- Carries the front wheels of a lifter cart and joins them to its two keels.
- Datum: ground under the wheel axis, on the centre line.
- Wheel spindles, 50 mm at the root, lie on an axis 200 mm up. Each is held in a 19 mm end plate whose outer face is at y ±212 mm.
- Keels meet the rear face, 50 mm behind the axis. They are 12.7 mm thick, with outer faces at y ±175, and reach from 137 to 257 mm above ground.
- Wheel centres are at y ±385. With the cart about to tip forward, each carries 9.1 kN.
- Rain and mud; ends closed by welding.
- Yearly need: 150.

The joints decide this section more than the stress does. The keels need a face 120 mm high, and the end plates need metal round a 50 mm spindle. A 100 × 120 × 8 mm S355 tube gives both, with 25 mm of plate on each side of the spindle's hole.

In bending, each wheel has a lever of about 216 mm to its keel: 9.1 kN × 0.216 m = 2.0 kN·m. Over 99 cm³ that is 20 N/mm², which leaves plenty for kerbs and potholes.

The tube is sawn square to 386 mm, so the 19 mm end plates finish at 212 mm. A 4 mm hole in the underside vents it during welding.

The part in build123d (millimetres):

```python
"""Axle beam. The origin is the tube's middle, 197 mm above the brief's datum; its length runs along x here, which is y in the brief."""

from build123d import *

VENT = 4  # lets the air out of a tube that is welded shut
AXLE = (100, 120, 8)
AXLE_HALF = 193


def hollow(tube, plane=Plane.XY):
    """The section of a rectangular tube, EN 10219."""
    width, height, wall = tube
    with BuildSketch(plane) as sketch:
        RectangleRounded(width, height, 2 * wall)
        RectangleRounded(width - 2 * wall, height - 2 * wall, wall, mode=Mode.SUBTRACT)
    return sketch.sketch


def holes(d, points, plane=Plane.XY, depth=None):
    with Locations(*[plane.location * Pos(*p) for p in points]):
        Hole(d / 2, depth)


with BuildPart() as p:
    extrude(hollow(AXLE, Plane.YZ), amount=AXLE_HALF, both=True)
    holes(VENT, [(0, 0)], Plane.XY.offset(-AXLE[1] / 2), 2 * AXLE[2])

result = p.part
```
